For a humanoid field robot we need the rear of the head, about 180 mm wide, which encloses the neck and carries the front of the head. The datum is the neck post's axis at the top of the torso. The post is 30 mm square and 170 mm high, with M4 threads in its rear face at heights of 62 and 105 mm. Below, the torso has an 84 mm round opening, centred 15 mm ahead, that must be covered. The front parts meet the hood on a line, seen from the side, through 77 mm ahead at 14 mm height, 47 at 26, and 7 mm behind at 260. Two 4.2 mm tapping screws hold them, 78 mm to each side at 170 mm height, driven from behind. It stands in rain and sun, and trellis wires hang 450 mm above the datum. We build 20 a year.

A closed neck with an open front would need a costly mould with slides, so at 20 a year I print the hood from PA12 powder and paint it.

- **Wall:** about 3.5 mm, over a head 254 mm high.
- **Neck:** a closed ring at the bottom, about 108 mm wide, covers the torso's opening. Because it is closed, the hood comes down over the post from above.
- **Post screws:** two 16 mm bosses run from the post's rear face to the back of the head. Each has 6 mm of material under the screw head and a 9.2 mm well behind it, so a long driver reaches the M4 screws from outside.
- **Front of the head:** a block on each side takes a tapping screw in the same way, with 4.8 mm clearance holes. The front can come off while the hood stays on. Each block ends 22 mm behind the joint. From there its 9.2 mm well would cross about 45 mm of open room before it breaks through the wall, and would let rain into the head. So a 16 mm boss closes each of these wells all the way from the block to the wall, as at the post screws.

The part in CadQuery (millimetres):

```python
"""Hood. The datum, on the neck post's axis at the top of the torso, lies at x = 315, y = 0, z = 1350; x runs to the rear and z up.
The whole head is drawn first, and the hood is cut from it."""

import math
import cadquery as cq

NECK_POST = 30
NECK_POST_X = 315
HOOD_SCREWS_Z = (1412, 1455)
SHELL_T = 3
COLLAR_Z = 1350
HEAD_ROWS = [(COLLAR_Z, 250, 354, 54), (1366, 240, 362, 55), (1380, 208, 376, 60), (1400, 196, 394, 70), (1430, 190, 415, 81), (1465, 187, 430, 88),
             (1500, 186, 436, 90), (1535, 190, 433, 88), (1565, 203, 418, 78), (1588, 230, 390, 58), (1600, 265, 355, 33), (1604, 295, 325, 11)]
FEATURES = [(0, 1440, 13, 12, 20), (0, 1464, 9, 20, 10), (0, 1417, 20, 5, 6), (0, 1404, 17, 5, 6), (0, 1410, 24, 3, -3), (0, 1386, 22, 10, 5),
            (32, 1494, 24, 7, 4), (33, 1476, 18, 11, -9), (34, 1476, 11, 5, 4), (48, 1445, 18, 16, 4)]
HOOD_LINE = [(225, COLLAR_Z - 5), (238, 1364), (268, 1376), (322, 1610)]
CLEAR = {3: 3.4, 4: 4.5, 5: 5.5, 6: 6.6, 8: 9, 10: 11}


def eased(rows, heights):
    """Rows at the given heights, on curves that pass through the listed ones and never overshoot them."""
    rates = [[(v - u) / (b[0] - a[0]) for u, v in zip(a, b)] for a, b in zip(rows, rows[1:])]
    slopes = [rates[0], *([2 * p * q / (p + q) if p * q > 0 else 0 for p, q in zip(a, b)] for a, b in zip(rates, rates[1:])), rates[-1]]
    out = []
    for z in heights:
        k = max(i for i in range(len(rows) - 1) if rows[i][0] <= z or i == 0)
        h = rows[k + 1][0] - rows[k][0]
        t = (z - rows[k][0]) / h
        out.append([(1 + 2 * t) * (1 - t) ** 2 * a + t * (1 - t) ** 2 * h * p + t * t * (3 - 2 * t) * b + t * t * (t - 1) * h * q
                    for a, b, p, q in zip(rows[k], rows[k + 1], slopes[k], slopes[k + 1])])
    return out


def head_section(z, front, back, width, wall):
    """An oval, fuller than an ellipse, whose front carries the face's features."""
    points = []
    for k in range(44):
        turn = math.pi * (k / 22 - 1)
        angle = turn - 0.55 * math.sin(turn)  # the points crowd on the face
        cos, sin = (math.copysign(abs(v) ** 0.9, v) for v in (math.cos(angle), math.sin(angle)))
        y = (width - wall) * sin
        rise = sum(high * math.exp(-((side * y - at) / wide) ** 2 - ((z - level) / tall) ** 2)
                   for at, level, wide, tall, high in FEATURES for side in ((1, -1) if at else (1,)) if not wall or high < 0) if cos > 0 else 0
        points.append(cq.Vector((front + back) / 2 - ((back - front) / 2 - wall) * cos - rise, y, z))
    return cq.Wire.assembleEdges([cq.Edge.makeSpline(points, periodic=True, parameters=list(range(45)))])


def head_body(wall=0):
    heights = [*range(COLLAR_Z, 1505, 7), *range(1514, 1580, 11), 1588, 1594, 1599, 1602, 1604]
    sunk = lambda z: z - wall * min(max((z - 1540) / 45, 0), 1) + wall * math.exp(-((z - 1373) / 16) ** 2) * 0.6 - (z == COLLAR_Z) * bool(wall)
    sections = [head_section(sunk(z), *row[1:], wall) for z, row in zip(heights, eased(HEAD_ROWS, heights))]
    return cq.Workplane(obj=cq.Solid.makeLoft(sections))


def side_prism(points):
    return cq.Workplane("XZ").polyline(points).close().extrude(120, both=True)


def hood_x(z):
    (x0, z0), (x1, z1) = HOOD_LINE[-2:]
    return x0 + (x1 - x0) * (z - z0) / (z1 - z0)


def rods(x, places, r, length):
    """Cylinders along x from the given x, at places given by y and z."""
    return cq.Workplane("YZ", origin=(x, 0, 0)).pushPoints(places).circle(r).extrude(length)


HEAD_PIN = (78, 1520)  # where the front of the head is screwed to the hood: y and z
HEAD_PIN_X = hood_x(HEAD_PIN[1])
head_pins = [(side * HEAD_PIN[0], HEAD_PIN[1]) for side in (-1, 1)]
hood_screws = [(0, z) for z in HOOD_SCREWS_Z]


def head_shell():
    pads = (
        cq.Workplane("XY", origin=(HEAD_PIN_X, 0, HEAD_PIN[1]))
        .pushPoints([(0, side * (HEAD_PIN[0] + 6)) for side in (-1, 1)])
        .box(44, 26, 14)
    )
    room = (
        head_body(SHELL_T + 0.5)
        .cut(rods(NECK_POST_X + NECK_POST / 2, hood_screws, 8, 120))
        .cut(pads)
        .cut(rods(HEAD_PIN_X + 6, head_pins, 8, 120))  # bosses that close the wells of the front's screws as far as the wall
    )
    return head_body().cut(room)


hood = head_shell().cut(side_prism([*HOOD_LINE, (140, HOOD_LINE[-1][1]), (140, HOOD_LINE[0][1])]))
for x, places in ((NECK_POST_X + NECK_POST / 2 + 6, hood_screws), (HEAD_PIN_X + 6, head_pins)):
    hood = hood.cut(rods(x, places, 4.6, 120)).cut(rods(x, places, (CLEAR[4] + 0.3) / 2, -9))

result = hood
```
